- Job: frame of a low-priced hand tool that presses rivets out of bicycle chain and frees stiff links. It guides the screw, holds the chain and carries the grip.
- Datum: screw axis; depth runs from the underside of the screw head at full travel.
- Screw: M8 x 1, thread from depth 1.5 to its tip at 29.5. Its 3.3 mm pin ends at 42.2 and must not stick out. The handle sweeps just above depth 0.
- Grip: mouth 22.3 mm off the axis, centred at depth 22.8, 18 mm thick; 74.5 mm long. It must not turn or pull off.
- Chain: roller 7.8; link inside width from 2.18; rivet 3.65; plates 9.8 deep; far plate pair up to 2.3; near inner plate's inner face to far outer face from 3.68.
- Loads: rivets 5 kN, 13.5 if jammed; stiff links 1.5 kN; hand 13 N m.
- Damp garage. 100,000 a year.

At 5 kN the spine sees about 420 MPa, and in a jam about 1130. 42CrMo4 at 40 HRC yields near 1120, so a jam may leave a slight set. Investment casting forms boss, shelves, anvil and tang together cheaply.

- The boss has 17 mm of thread and a plain 8.4 mm mouth, so the screw's head can land.
- The stiff-link shelf is 2 mm thick, to enter a 2.18 mm link, with 2.5 mm root radii under its loaded ears. Its 8.2 mm seat lets the screw through.
- The rivet shelf only locates the roller; a land on the anvil takes the thrust. The shelf's faces are sawn 2.35 and 3.55 mm from it, to suit the widest and narrowest chains; casting cannot hold that.
- The 4.3 mm anvil slot opens sideways; the nose ends beyond the pin, at depth 43.
- The 39 mm tang is flat-sided against turning and notched against pulling off.
- Black oxide hardly changes the gaps.

The model, in CadQuery:

```python
"""Body. The screw runs along y, and y = 0 is the inner face of the boss, so the brief's depth is 19 - y; the grip lies toward +x."""

import math
import cadquery as cq

THREAD_D = 8
BOSS_R, BOSS_L, SIDE_TAPER = 6.2, 19, 6.5
NOSE_Y, NOSE_X, HEEL_X, BACK_X, BACK_W = -24, 11.8, 13.4, 19.6, 10
CORNER_R, PRONG_R, EDGE_R = 3, 1.4, 0.5
PRONG_X, PRONG_Z, CROWN_X, CROWN_Z, FLANK_X, FLANK_R = -4.6, 5.6, 2.5, 7.2, 12, 6
FACET_Y, FACET_L, FACET_RISE, FACET_LAP = -1.2, 3.5, 1.6, 1
FLOOR_X, ANVIL_Y, ROOT_R, ANVIL_ROOT_R = 6.6, -17.4, 0.7, 1.5
BORE_MOUTH_D, BORE_MOUTH_L = 8.4, 2  # takes the neck of the screw, so that its head lands on the boss
PANEL_X, PANEL_W, PANEL_DEPTH = 6.6, 9.4, 0.15  # a shallow panel round the slot in the nose
LAND_W, LAND_X, LAND_H, LAND_SLOPE, LAND_FOOT_R = 10, 3.8, 1.25, 25, 1  # backs the far outer plate of the chain
LAND_Y = ANVIL_Y + LAND_H
SLOT_W, SLOT_X, MOUTH_W, MOUTH_X, STEP_L = 4.3, 4, 7, -1.2, 1.2  # one width from land to nose
COLLAR_W, COLLAR_T, COLLAR_R, COLLAR_L, COLLAR_CHAMFER = 12, 9.4, 4, 4, 0.8  # runs on as far inside the grip
GRIP_X, GRIP_Y = 22.3, -3.8
TANG_W, TANG_TIP_W, TANG_T, TANG_R, TANG_L = 6.6, 3.2, 8, 1.4, 39
NOTCH_XS, NOTCH_R, NOTCH_DEPTH = (26, 32), 2, 1
PLATE_GAP = 2.35  # land to rivet shelf: takes the two far plates of the widest chain
CHAIN_SPAN = 3.55  # land to the face toward the screw: the narrowest chain (3.68) bears on the land and stays off the ears
MAIN_Y, MAIN_T = LAND_Y + CHAIN_SPAN, CHAIN_SPAN - PLATE_GAP  # shelf for rivets, thinner for the narrow chains
FACE_STOCK, SAW_D, SAW_X = 0.4, 63, 6.4  # the land and both faces of that shelf are sawn to size, leaving square edges
CAST_Y, CAST_T = MAIN_Y + FACE_STOCK, MAIN_T + 2 * FACE_STOCK
LOOSEN_Y, LOOSEN_T = -5, 2  # shelf for stiff links: its face toward the screw, and its thickness, which enters a 2.18 link as cast
LOOSEN_ROOT_R, LOOSEN_RISE = 2.5, 2  # its ears take the thrust: a full root, and tips that rise past the screw axis
EAR_X, EAR_EDGE_R, MAIN_RISE = 0.2, 0.3, 0.6
MAIN_SEAT_D, LOOSEN_SEAT_D = 8, THREAD_D + 0.2  # the thread passes through the nearer seat
SHELVES = [(LOOSEN_Y, LOOSEN_T, LOOSEN_SEAT_D), (CAST_Y, CAST_T, MAIN_SEAT_D)]


def side_z(x):
    """Half the thickness of the spine, which tapers from the boss to the back."""
    return BOSS_R / math.cos(math.radians(SIDE_TAPER)) - x * math.tan(math.radians(SIDE_TAPER))


def boss_blank(start_y, end_y):
    """Round over the thread, and a wedge toward the back."""
    x, z = BOSS_R * math.sin(math.radians(SIDE_TAPER)), BOSS_R * math.cos(math.radians(SIDE_TAPER))
    return (
        cq.Workplane("XZ", origin=(0, start_y, 0))
        .moveTo(x, z)
        .threePointArc((-BOSS_R, 0), (x, -z))
        .lineTo(GRIP_X, -side_z(GRIP_X))
        .lineTo(GRIP_X, side_z(GRIP_X))
        .close()
        .extrude(start_y - end_y)
    )


def jaw_blank(start_y, end_y):
    """The same wedge, swelling to a barrel under the anvil and the shelves."""
    return (
        cq.Workplane("XZ", origin=(0, start_y, 0))
        .moveTo(PRONG_X, PRONG_Z)
        .threePointArc((CROWN_X, CROWN_Z), (FLANK_X, side_z(FLANK_X)))
        .lineTo(GRIP_X, side_z(GRIP_X))
        .lineTo(GRIP_X, -side_z(GRIP_X))
        .lineTo(FLANK_X, -side_z(FLANK_X))
        .threePointArc((CROWN_X, -CROWN_Z), (PRONG_X, -PRONG_Z))
        .close()
        .extrude(start_y - end_y)
        .edges("|Y")
        .filter(lambda e: abs(e.Center().x - FLANK_X) < 0.01)
        .fillet(FLANK_R)
    )


def body_outline():
    """The side view, with the chain gap and its two shelves."""
    # x, y and corner radius
    corners = [
        (PRONG_X, NOSE_Y, PRONG_R),
        (NOSE_X, NOSE_Y, CORNER_R),
        (BACK_X, GRIP_Y - BACK_W / 2, CORNER_R),
        (BACK_X, GRIP_Y + BACK_W / 2, CORNER_R),
        (HEEL_X, BOSS_L, CORNER_R),
        (-2 * BOSS_R, BOSS_L, 0),
        (-2 * BOSS_R, 0, 0),
        (FLOOR_X, 0, ROOT_R),
        (FLOOR_X, LOOSEN_Y, LOOSEN_ROOT_R),
        (PRONG_X, LOOSEN_Y, 0),
        (PRONG_X, LOOSEN_Y - LOOSEN_T, 0),
        (FLOOR_X, LOOSEN_Y - LOOSEN_T, LOOSEN_ROOT_R),
        (FLOOR_X, CAST_Y, ROOT_R),
        (PRONG_X, CAST_Y, 0),
        (PRONG_X, CAST_Y - CAST_T, 0),
        (FLOOR_X, CAST_Y - CAST_T, ROOT_R),
        (FLOOR_X, ANVIL_Y, ANVIL_ROOT_R),
        (PRONG_X, ANVIL_Y, PRONG_R),
    ]
    outline = (
        cq.Workplane("XY", origin=(0, 0, -2 * CROWN_Z))
        .polyline([(x, y) for x, y, _ in corners])
        .close()
        .extrude(4 * CROWN_Z)
    )
    for x, y, radius in corners:
        if radius:
            outline = outline.edges(cq.selectors.NearestToPointSelector((x, y, 0))).fillet(radius)
    return outline


def body_half(blank, start_y, end_y):
    """A section run from under the facets to one end of the body, cut to the outline, with its rims rounded."""
    return (
        blank(start_y, end_y)
        .intersect(body_outline())
        .faces()
        .filter(
            lambda f: abs(f.normalAt().z) < 0.001
            and (f.geomType() == "PLANE" or f.BoundingBox().xmin > PRONG_X - 1)
        )
        .edges()
        .filter(lambda e: abs(e.Center().z) > 1 and abs(e.Center().y - start_y) > 0.01)
        .fillet(EDGE_R)
    )


def seat(y, thickness, d):
    """The room for the chain's roller in a shelf."""
    return (
        cq.Workplane("XZ", origin=(0, y + thickness / 2, 0))
        .moveTo(-d, d / 2)
        .lineTo(0, d / 2)
        .threePointArc((d / 2, 0), (0, -d / 2))
        .lineTo(-d, -d / 2)
        .close()
        .extrude(2 * thickness)
    )


def saw_cut(y):
    """The room for the chain's plates on one side of the rivet shelf, with a radius at its root."""
    return (
        cq.Workplane("XZ", origin=(SAW_X - SAW_D / 2, y, 0))
        .circle(SAW_D / 2)
        .extrude(-PLATE_GAP)
        .edges("%CIRCLE")
        .fillet(ROOT_R)
    )


def tang():
    """The collar, and the notched blade that the grip is moulded on; x = 0 is the mouth of the grip."""
    collar = (
        cq.Workplane("YZ", origin=(-COLLAR_L, 0, 0))
        .rect(COLLAR_W, COLLAR_T)
        .extrude(2 * COLLAR_L)
        .edges("|X")
        .fillet(COLLAR_R)
        .faces("<X")
        .edges()
        .chamfer(COLLAR_CHAMFER)
    )
    root = cq.Sketch().rect(TANG_W, TANG_T).vertices().fillet(TANG_R)
    tip = cq.Sketch().rect(TANG_TIP_W, TANG_T).vertices().fillet(TANG_R)
    blade = (
        cq.Workplane("YZ")
        .placeSketch(root, tip.moved(cq.Location(cq.Vector(0, 0, TANG_L))))
        .loft(ruled=True)
    )
    notches = (
        cq.Workplane("XZ", origin=(0, TANG_W, 0))
        .pushPoints([(x, side * (TANG_T / 2 + NOTCH_R - NOTCH_DEPTH)) for x in NOTCH_XS for side in (1, -1)])
        .circle(NOTCH_R)
        .extrude(2 * TANG_W)
    )
    return collar.union(blade).cut(notches)


def body_casting():
    """The body before its boss is drilled, its seats are cut, and its land and rivet shelf are sized."""
    # Jaw, bevelled down to the boss by a facet on each side
    body = body_half(jaw_blank, FACET_Y + FACET_LAP, NOSE_Y)
    for side in (1, -1):
        root, tip = (cq.Vector(x, FACET_Y, side * side_z(x)) for x in (FLOOR_X, FLANK_X))
        n = cq.Vector(0, -FACET_L, side * FACET_RISE).cross(tip - root).multiply(side)
        body = body.cut(cq.Workplane(cq.Plane(root, tip - root, n)).rect(100, 100).extrude(50))

    # Each shelf ends in an arc, which its seat parts into two ears
    for (y, thickness, _), rise in zip(SHELVES, (LOOSEN_RISE, MAIN_RISE)):
        beyond = (
            cq.Workplane("XZ", origin=(0, y + thickness / 2, 0))
            .moveTo(EAR_X, CROWN_Z)
            .threePointArc((EAR_X - rise, 0), (EAR_X, -CROWN_Z))
            .lineTo(-BOSS_R, -CROWN_Z)
            .lineTo(-BOSS_R, CROWN_Z)
            .close()
            .extrude(2 * thickness)
        )
        body = (
            body.cut(beyond)
            .faces(cq.selectors.NearestToPointSelector((EAR_X - rise, y - thickness / 2, 0)))
            .edges()
            .fillet(EAR_EDGE_R)
        )
    body = body.union(body_half(boss_blank, FACET_Y - FACET_LAP, BOSS_L))

    # Anvil land, clear of the root and rounded at its foot, and stepped rivet slot
    land_start_x = MOUTH_X - LAND_H
    land = (
        cq.Workplane("ZX", origin=((land_start_x + LAND_X) / 2, ANVIL_Y, 0))
        .rect(LAND_W, LAND_X - land_start_x)
        .extrude(LAND_H + FACE_STOCK, taper=LAND_SLOPE)
    )
    body = body.union(land, clean=False)
    foot = body.edges(
        cq.selectors.BoxSelector(
            (land_start_x - 0.1, ANVIL_Y - 0.1, -LAND_W / 2 - 0.1),
            (LAND_X + 0.1, ANVIL_Y + 0.1, LAND_W / 2 + 0.1),
        )
    ).vals()
    body = cq.Workplane(obj=body.val().fillet(LAND_FOOT_R, foot))
    slot_side = [(PRONG_X, MOUTH_W / 2), (MOUTH_X, MOUTH_W / 2), (MOUTH_X + STEP_L, SLOT_W / 2), (SLOT_X, SLOT_W / 2)]
    slot = (
        cq.Workplane("XZ", origin=(0, LAND_Y + FACE_STOCK, 0))
        .polyline(slot_side + [(x, -z) for x, z in reversed(slot_side)])
        .close()
        .extrude(LAND_Y + FACE_STOCK - NOSE_Y)
        .edges("|Y and >X")
        .fillet(ROOT_R)
    )
    panel = cq.Workplane("XY", origin=(PRONG_X, NOSE_Y, 0)).box(
        PANEL_X - PRONG_X, PANEL_DEPTH, PANEL_W, centered=(False, False, True)
    )
    return (
        body.cut(slot, clean=False)
        .cut(panel, clean=False)
        .union(tang().translate((GRIP_X, GRIP_Y, 0)), clean=False)
    )


body = (
    body_casting()
    .copyWorkplane(cq.Workplane("ZX", origin=(0, BOSS_L, 0)))
    .cboreHole(THREAD_D, BORE_MOUTH_D, BORE_MOUTH_L, BOSS_L, clean=False)
)
for y, thickness, d in SHELVES:
    body = body.cut(seat(y, thickness, d), clean=False)
for y in (LAND_Y, MAIN_Y):
    body = body.cut(saw_cut(y), clean=False)

result = body
```
